- Decorative round ear on each side of a toy robot's head; one shape for left and right.
- It sits across the seam between the front and rear head shells, which close on it from both sides.
- Datum: floor of the shells' recess, outward positive, in mm.
- Recess: 23.3 diameter. The ear may stand up to 4 above its floor.
- Opening in the floor: 12.2 square with 4 corner radii, centred, split by the seam.
- Shell wall at the opening: 2.2 thick at the seam, growing with the moulds' draft to 2.5 at 8 from it.
- Room behind the wall: free for 18 across, centred on the opening, down to 6 below the recess's floor.
- It must not turn or pull out when a child twists it.
- Falls with a 330 g robot from 850 mm, sometimes ear first.
- 100,000 a year.

Since the shells close round the ear anyway, it needs no screw or glue. A 12 mm square stub fills the opening and stops it turning. Behind the wall a 16.5 mm flange, 1.1 to 1.2 mm thick, stops it pulling out.

The groove between disc and flange is at least 2.7 mm long. That passes the wall where draft has thickened it to 2.5 mm; at the seam it leaves some play, which is harmless in an ornament.

The disc is 23 mm across, 0.15 mm clear of its recess all round, and rises 3.1 mm above the recess's floor, with a bevelled rim and a shallow ring groove. A 9.2 mm bore from behind leaves 1.9 mm of face and about 1.4 mm at the stub's flats, so the middle does not sink.

It is moulded in ABS. The groove needs two slides, a fair price for an ear without fasteners. Parallel side faces would drag on the slides, over 5.5 mm from the stub's flats to the disc's rim. So each has half a degree of draft, and the groove widens from 2.7 mm where the slides meet to 2.8 mm at the flange's edge. The slides meet at two corners of the stub; its flats then lie at 45 degrees to their travel and need no draft.

The part in FreeCAD (millimetres):

```python
"""Ear. +z points outward from the floor of the ear's recess."""

import math
import FreeCAD as App
import Part
from FreeCAD import Vector

EAR_D = 23
HEAD_WALL = 2.2
EAR_STUB = 12


def slide(w, h, length, draft):
    """A block w x h (along x and z) that runs along +y from the groove's middle and widens by its draft."""
    more = length * math.tan(math.radians(draft))
    outlines = []
    for y, a, b in ((0, w / 2, h / 2), (length, w / 2 + more, h / 2 + more)):
        z = -HEAD_WALL / 2
        outlines.append(Part.makePolygon([
            Vector(-a, y, z - b), Vector(a, y, z - b), Vector(a, y, z + b), Vector(-a, y, z + b), Vector(-a, y, z - b),
        ]))
    return Part.makeLoft(outlines, True, True)


r = EAR_D / 2

# The disc, with a shallow crown of radius 70
start, end = Vector(r - 4.1, 0, 2.7), Vector(1, 0, 3.1)
chord = end - start
sagitta = 70 - math.sqrt(70**2 - (chord.Length / 2) ** 2)
middle = (start + end) * 0.5 + Vector(chord.z, 0, -chord.x) * (sagitta / chord.Length)
rim = Part.makePolygon([
    Vector(0, 0, 0), Vector(r, 0, 0), Vector(r, 0, 1.4), Vector(r - 0.6, 0, 2),
    Vector(r - 3, 0, 2.7), Vector(r - 3.5, 0, 2.2), start,
])
crown = Part.Arc(start, middle, end).toShape()
top = Part.makePolygon([end, Vector(0, 0, 3.1), Vector(0, 0, 0)])
profile = Part.Face(Part.Wire(rim.Edges + [crown] + top.Edges))
disc = profile.revolve(Vector(0, 0, 0), Vector(0, 0, 1), 360)

# The flange; it and the disc are then cut back by the groove's two drafted slides, which part on the stub's corners
flange = Part.makeCylinder((EAR_STUB + 4.5) / 2, 1.45, Vector(0, 0, -HEAD_WALL - 1.45))
groove = slide(EAR_D + 2, HEAD_WALL + 0.5, r + 1, 0.5)
for angle in (45, 225):
    cutter = groove.rotated(Vector(0, 0, 0), Vector(0, 0, 1), angle)
    disc = disc.cut(cutter)
    flange = flange.cut(cutter)

# The stub that the head shells close on, sunk into disc and flange
stub = Part.makeBox(EAR_STUB, EAR_STUB, HEAD_WALL + 1, Vector(-EAR_STUB / 2, -EAR_STUB / 2, 0.5 - HEAD_WALL - 1))
stub = stub.makeFillet(4, [e for e in stub.Edges if e.BoundBox.ZLength > HEAD_WALL])
ear = disc.fuse(stub).fuse(flange).removeSplitter()

well_r = (EAR_STUB - 2.8) / 2
well = Part.makeCone(well_r, well_r + 5 * math.tan(math.radians(1)), 5, Vector(0, 0, 1.2), Vector(0, 0, -1))
ear = ear.cut(well).removeSplitter()

result = ear
Part.show(result)
```
